A flat steel link pushes and pulls the crank of a robot thumb. It lies on top of the crank arm, and a pivot must join the two.

- Link: 2 mm thick, with an eye of 2.03 mm. It turns on the pivot through the thumb's swing and must not be clamped.
- Arm: aluminium, 4.2 mm thick at this place, with a reamed 2 mm through hole.
- Room above the arm's face: 3.2 mm.
- The pivot goes in from above. At assembly an anvil can reach the arm's underside, but in the finished hand only 0.6 mm is free below it.
- Force in the link: 140 N rated and 200 N at the peak, both ways.
- Greased, dry rooms.
- One per hand, 100 a year.

With 0.6 mm below the arm there is no room for a nut or a clip, so the pivot has to be a headed pin, pressed into the arm from above and carrying the link on its free part.

Under the head, 2.2 mm of plain 2.0 mm journal gives the 2 mm link 0.2 mm of side play. Below that the shank grows to between 2.014 and 2.020 mm (s6) for the press. A 2 mm hole reamed to H7 may be 2.010 mm wide, and a 2.01 mm shank would then have no grip. This one is 0.004 to 0.020 mm tight and still passes through the link's eye. The shank is 6 mm in all, so 3.8 mm enters the arm and none sticks out below. A small bevel starts it in the hole. The head is 3.6 mm across to keep the link on, and only 0.7 thick, so the pin stands 2.9 mm above the arm.

No shoulder stops the pin at its depth, and pressed too far it clamps the link. So the arm rests on an anvil, and a slotted 0.2 mm shim lies between link and head during pressing and is pulled out afterwards.

The link pulls 1.1 mm above the arm's face: 200 N x 1.1 mm / 0.785 mm3 = 280 MPa in bending. Soft stainless would be near its limit and would wear in the eye. I turn the pin from 420 stainless, harden it to 50 HRC and grind the shank.

The model, in CadQuery:

```python
"""Swing pin, head up. z = 0 is the underside of the head, 2.2 mm above the arm's face."""

import cadquery as cq

PRESS = 0.017  # the middle of s6, which is 0.014 to 0.020 over the nominal 2 mm
BREAK = 0.3
LINK_PIN = 2
FORK_GAP = 2.2

SWING_PIN_L, SWING_PIN_HEAD = 6, (3.6, 0.7)

journal, seat, (head, high) = LINK_PIN / 2, (LINK_PIN + PRESS) / 2, SWING_PIN_HEAD
pin = (
    cq.Workplane("XZ")
    .polyline([
        (0, high),
        (head / 2 - 0.2, high),
        (head / 2, high - 0.2),
        (head / 2, 0),
        (journal, 0),
        (journal, -FORK_GAP),
        (seat, -FORK_GAP),
        (seat, BREAK - SWING_PIN_L),
        (journal - 0.15, -SWING_PIN_L),
        (0, -SWING_PIN_L),
    ])
    .close()
    .revolve(360, (0, 0, 0), (0, 1, 0))
)

result = pin
```
